This plate ties two rails together and carries the holder of a glass tube, on to which a press pushes from above.
1. Origin: the middle of the plate's rear edge, which touches the front of two posts. Distances run forward.
2. The rails lie under it, 20 mm wide, with their centres 25 mm to each side. They take M4 slot nuts anywhere along their length, and end at 111 mm with a 3 mm cover in front.
3. The tube stands at 85 mm, on the centre line. Its holder has a foot 35 mm long and 25 mm wide, and two M3 screws at 72 mm, 8.2 mm to each side, which reach 4 mm below the foot.
4. The press pushes down with up to 105 N at the tube. The plate may sag by 0.2 mm at most.
5. Mass under 70 g.
6. The top is wiped clean, so no heads may stand out.
7. Two a year.

A plate of 114 × 70 × 5 mm weighs 56 g in acetal and 108 g in aluminium. Aluminium of 3 mm would also meet the limits, with 65 g and 0.01 mm of sag, so the mass alone doesn't decide the material. Acetal is chosen because it is easier to rout, though it needs inserts for the holder's screws, where aluminium would take a cut thread. The length covers the rails and their front covers, and the width matches the rails' outer faces.

Between the rails 30 mm is unsupported. With the holder's 35 mm foot as the working width, the sag is 105 × 30³/(48 × 2800 × 35 × 5³/12) = 0.06 mm, so 5 mm is thick enough.

Four countersunk M4 holes lie over the rails at 17.5 and 99 mm, on both sides of the tube, and keep the top flat. Two 4 mm holes take heat-set M3 inserts for the holder, as a 4 mm thread cut in plastic would wear with repeated use.

The outline and all holes are routed from sheet, with the countersinks cut from the same side.

CAD program (build123d, mm):

```python
"""Base plate."""

from build123d import *

PROFILE = 20
FRAME_W = 70
SIDE_Y = (FRAME_W - PROFILE) / 2
SIDES = (-SIDE_Y, SIDE_Y)
FOOT_T = 3
RAIL_FRONT = -111
PLATE_T = 5
BASE_L = FOOT_T - RAIL_FRONT
BASE_SCREWS = [(x, y) for x in (-99, -17.5) for y in SIDES]
CLEAR = {2.5: 2.9, 3: 3.4, 4: 4.5, 5: 5.5}
CSK_HEAD = 2.24  # ISO 10642 head, times the thread
INSERT_D = 4
NEEDLE_X = -85
SOCKET_SCREWS = [(13, y) for y in (-8.2, 8.2)]
CUT = Mode.SUBTRACT
STANDING = (Align.CENTER, Align.CENTER, Align.MIN)
DOWN = (0, 0, -1)


def both(size):
    return -size / 2, size / 2


def block(x, y, z, mode=Mode.ADD):
    """A box between two x, two y and two z."""
    with Locations((sum(x) / 2, sum(y) / 2, sum(z) / 2)):
        Box(abs(x[1] - x[0]), abs(y[1] - y[0]), abs(z[1] - z[0]), mode=mode)


def boss(at, way, d, length, mode=Mode.ADD):
    with Locations(Plane(at, z_dir=way)):
        Cylinder(d / 2, length, align=STANDING, mode=mode)


def bore(at, way, d, depth, lead_in=0):
    """A flat-bottomed hole from a face, with a chamfer or countersink at its mouth."""
    boss(at, way, d, depth, CUT)
    if lead_in:
        with Locations(Plane(at, z_dir=way)):
            Cone(d / 2 + lead_in, d / 2, lead_in, align=STANDING, mode=CUT)


def countersunk(at, way, thread, depth):
    bore(at, way, CLEAR[thread], depth, (CSK_HEAD * thread - CLEAR[thread]) / 2)


def on_board(middle, places):
    return [(middle[0] + u, middle[1] + v) for u, v in places]


SOCKET_INSERTS = on_board((NEEDLE_X, 0), SOCKET_SCREWS)

with BuildPart() as part:
    block((-BASE_L, 0), both(FRAME_W), (0, PLATE_T))
    for x, y in BASE_SCREWS:
        countersunk((x, y, PLATE_T), DOWN, 4, PLATE_T)
    with Locations(*SOCKET_INSERTS):
        Hole(INSERT_D / 2)

result = part.part
```
